- Three clips keep a 50 g clear lid still on a stage that shakes at 44 m/s². In one direction a single clip has to hold it, against 2.2 N.
- A user pulls the lid straight up or presses it down with one hand; all three together may ask for at most 20 N.
- Datum: x = 0 at the lid's wall, outward positive; z = 0 on the pocket's floor.
- Lid: rim at z 3, wall up to z 42.5, with a flat channel 18 wide.
- Pocket: reaches 7.4 outward and is 12.2 wide; under the lid it widens to 24.
- Screws: two of 2.2 mm from above, at x -0.4, 9 either side of the middle.
- Up to 100 °C, wetted by spills and ethanol.
- 4,500 a year.

A force of 4 to 5 N doubles the 2.2 N of shaking and keeps three clips within a one-hand pull. The rate should be soft, so that the lid's tolerances hardly change it.

A hairpin gives length in a narrow pocket. The strip, 0.5 × 11, runs out from the foot, up to a crown at about z 31 and back down beside the lid. That makes about 2.5 N/mm. With a turn of 146° at the crown, the clip would barely touch the lid. The crown is therefore formed 5° more open, at 141°, and the model shows the clip in that free shape. Its contact stands 1.8 mm inside the lid's wall; the lid pushes it back, so the clip presses with about 4.5 N. The crown then sees some 220 MPa, low for hard 301 stainless.

The inner leg leans toward the lid as it descends, so an entering lid wedges it open. Below the contact, at about z 8.5, the tip turns away again and lets the rim slide out.

Bends have an inside radius of 2, four thicknesses, which hard strip needs. The foot is 23 wide, so both screws stand clear of the 11 mm strip and can be driven from above.

The model, in OpenSCAD:

```openscad
// Spring clip.

$fn = 96;
eps = 0.01;

CLIP_T = 0.5;
CLIP_R = 2;
CLIP_W = 11;
CLIP_LEGS = [[4.8, 0], [28.5, 90], [7.5, 120], [27, 261], [4.5, 285]];  // length and heading, from the foot to the tip
CLIP_FOOT = [4, 23];
CLIP_FOOT_R = 1;
CLIP_FOOT_X = -0.4;
CLIP_HOLES = [for (y = [-9, 9]) [CLIP_FOOT_X, y]];

bend_r = CLIP_R + CLIP_T / 2;  // on the centre line
last = len(CLIP_LEGS) - 1;

function along(heading) = [cos(heading), sin(heading)];
function right(heading) = [sin(heading), -cos(heading)];

// Corners of the centre line, before they are rounded
function point(i) =
    i == 0 ? [CLIP_FOOT_X + CLIP_FOOT[0] / 2, -CLIP_T / 2]
           : point(i - 1) + CLIP_LEGS[i - 1][0] * along(CLIP_LEGS[i - 1][1]);

// Arc round corner i, at distance d to the right of the centre line; all bends turn left
function bend(i, d) =
    let (
        from = CLIP_LEGS[i - 1][1],
        turn = CLIP_LEGS[i][1] - from,
        centre = point(i) - bend_r * tan(turn / 2) * along(from) - bend_r * right(from),
        steps = ceil(turn * $fn / 360)
    )
    [for (k = [0 : steps]) centre + (bend_r + d) * right(from + turn * k / steps)];

// One side of the strip, from just inside the foot to the tip
function side(d) = [
    point(0) - eps * along(CLIP_LEGS[0][1]) + d * right(CLIP_LEGS[0][1]),
    for (i = [1 : last]) each bend(i, d),
    point(last + 1) + d * right(CLIP_LEGS[last][1])
];

function reversed(list) = [for (i = [len(list) - 1 : -1 : 0]) list[i]];

module clip_foot() {
    difference() {
        translate([CLIP_FOOT_X, 0])
            offset(r = CLIP_FOOT_R)
                square([CLIP_FOOT[0] - 2 * CLIP_FOOT_R, CLIP_FOOT[1] - 2 * CLIP_FOOT_R], center = true);
        for (p = CLIP_HOLES)
            translate(p) circle(r = 1.2);
    }
}

module clip() {  // as formed: the lid pushes the contact back by 1.8; z = 0 on top of the foot, x = 0 at the lid
    rotate([90, 0, 0])
        linear_extrude(height = CLIP_W, center = true)
            polygon(concat(side(CLIP_T / 2), reversed(side(-CLIP_T / 2))));
    translate([0, 0, -CLIP_T])
        linear_extrude(height = CLIP_T)
            clip_foot();
}

clip();
```
